This is the swivel-side half of a hose reel that holds 8 m of 11 mm high-pressure hose and must stand a 200 N tug, nearly all of it on this end when the hose pulls beside this flange; distances are along the axis from the reel's mid-plane. The other half meets it at 12 mm with a drum edge 130.7 mm across, and offers three screw bosses on a 27 mm radius, 120 degrees apart, ending 38 mm beyond the mid-plane; the fixed swivel body is a 25 mm brass journal from 58 mm outward, with two loose cross pins at 63 mm that must be kept in, and a 20 mm hexagon spindle running inward from 58 mm must turn with the reel. The hose leaves the spindle at 40 mm and joins its first turn at 19 mm, the frame stands 85 mm from the mid-plane and 124 mm from the axis, and 60,000 halves are needed a year.

I mould this half in PP in one pull along the axis, with drum, flange and hub together. The flange is 224 mm across and its inner face is at 62 mm, which leaves room for two layers of hose. It is a 14 mm deep dish with 2.5 mm walls, five windows and sixty short ribs in the rim. Its outer face, at 76 mm, clears the frame by 9 mm.

The hub has a 25.3 mm bore that runs on the brass journal. Over 18 mm of length, even the whole 200 N gives only 0.44 MPa. The bore also covers the ends of the cross pins, so they need no fixing of their own. Next to it, a hexagon socket of 19.92 mm grips the 20 mm spindle and turns it.

Three hollow posts reach through the drum to the other half's bosses. Their 3 mm floors take the screw heads, and the driver enters from outside. A cut-out in the drum's edge lets the hose pass from the spindle to its first turn.

The part in FreeCAD (millimetres):

```python
"""Reel left."""

import FreeCAD as App
import Part
from FreeCAD import Vector
from math import cos, radians, sin, sqrt, tan

WALL = 2.5
SCREW = 4.2
POST_FLOOR = 3
REEL_D = 224
DRUM_D = 132
FLANGE_IN = 62
FLANGE_OUT = 76
SPLIT_X = -12
REEL_POST_R, REEL_POST_X, REEL_POSTS = 27, 38, (30, 150, 270)
JOURNAL_D = 25
RIM_RIBS = 60
SWIVEL_END_X = -58
HEX = {"Swivel spindle": 20}


def spun(solid, count, start=0):
    return [
        solid.rotated(Vector(0, 0, 0), Vector(0, 0, 1), start + i * 360 / count)
        for i in range(count)
    ]


def polygon(points, z):
    """A closed wire through (x, y) points at height z."""
    return Part.makePolygon([Vector(x, y, z) for x, y in [*points, points[0]]])


def rectangle(x, y, length, width, z):
    """A rectangle centred on (x, y)."""
    a, b = length / 2, width / 2
    return polygon([(x - a, y - b), (x + a, y - b), (x + a, y + b), (x - a, y + b)], z)


def hexagon(flats, z):
    r = flats / sqrt(3)
    return polygon([(r * cos(radians(a)), r * sin(radians(a))) for a in range(0, 360, 60)], z)


def tapered(bottom, top):
    """A solid with straight sides between two wires."""
    return Part.makeLoft([bottom, top], True, True)


def lathed(points):
    """An outside profile of (diameter, z), revolved into a full solid."""
    outline = [(0, points[0][1]), *[(d / 2, z) for d, z in points], (0, points[-1][1])]
    wire = Part.makePolygon([Vector(x, 0, z) for x, z in [*outline, outline[0]]])
    return Part.Face(wire).revolve(Vector(0, 0, 0), Vector(0, 0, 1), 360)


def peg(z, d, length, draft=0):
    """A round boss or hole that narrows by its draft."""
    return lathed([(d, z), (d - 2 * length * tan(radians(draft)), z + length)])


def on_posts(solid):
    return spun(solid.translated(Vector(REEL_POST_R, 0, 0)), len(REEL_POSTS), REEL_POSTS[0])


def reel_windows(t):
    depth = 16 + t
    core = polygon(
        [(40, -16), (112, -58), (112, 58), (40, 16)], FLANGE_IN - t
    ).makeOffset2D(-8)
    bottom = core.makeOffset2D(8 + t)
    top = core.makeOffset2D(8 + t + depth * tan(radians(6)))
    wedge = tapered(bottom, top.translated(Vector(0, 0, depth)))
    return spun(wedge.common(peg(FLANGE_IN - t, REEL_D - 30 + 2 * t, depth, -6)), 5)


def flange_form(t):
    return lathed([
        (REEL_D - 2 * t, FLANGE_IN - t),
        (REEL_D - 1 - 2 * t, FLANGE_OUT - 3 - t / 2),
        (REEL_D - 7 - t, FLANGE_OUT - t),
    ]).cut(reel_windows(t))


# flange and drum
start = -SPLIT_X
length = FLANGE_OUT - 1 - start
drum = (
    peg(start, DRUM_D - 1.3, length, -0.5)
    .cut(peg(start, DRUM_D - 5, length, 0.5))
    .cut(reel_windows(0))
)
half = flange_form(0).cut(flange_form(WALL)).fuse(drum)

# rim ribs, thickest at the flange
rib_h = FLANGE_OUT - FLANGE_IN - 2.5
rib_grow = 2 * rib_h * tan(radians(0.5))
rib_r = REEL_D / 2 - 7.6
rib = tapered(
    rectangle(rib_r, 0, 11.2, 1.2, FLANGE_IN + 0.5),
    rectangle(rib_r, 0, 11.2 + rib_grow, 1.2 + rib_grow, FLANGE_IN + 0.5 + rib_h),
)
half = half.fuse(spun(rib, RIM_RIBS, 3))

# the hose leaves the drum here
exit_core = rectangle(46, 32, 52, 68, -SPLIT_X - 1).makeOffset2D(-3)
exit_top = exit_core.makeOffset2D(3 - 28 * tan(radians(3)))
hose_exit = tapered(exit_core.makeOffset2D(3), exit_top.translated(Vector(0, 0, 28)))
half = half.cut(hose_exit)

# posts and journal boss
half = (
    half.fuse(on_posts(peg(-REEL_POST_X, 13, FLANGE_OUT - 1 + REEL_POST_X, -0.5)))
    .fuse(peg(55, 30, 20, -0.5))
    .fuse(peg(49, 27, 7, -0.5))
)

# bores for the screws, the journal and the spindle's hexagon
hex_flats = HEX["Swivel spindle"] - 0.08
hex_socket = tapered(
    hexagon(hex_flats + 2 * 10 * tan(radians(0.5)), -SWIVEL_END_X - 10),
    hexagon(hex_flats, -SWIVEL_END_X),
)
half = (
    half.cut(on_posts(peg(-REEL_POST_X + POST_FLOOR, 9, 130, -0.5)))
    .cut(peg(-SWIVEL_END_X, JOURNAL_D + 0.3, 20, -0.5))
    .cut(hex_socket)
    .cut(on_posts(peg(-REEL_POST_X, SCREW + 0.4, 4)))
)

result = half.removeSplitter()
Part.show(result)
```
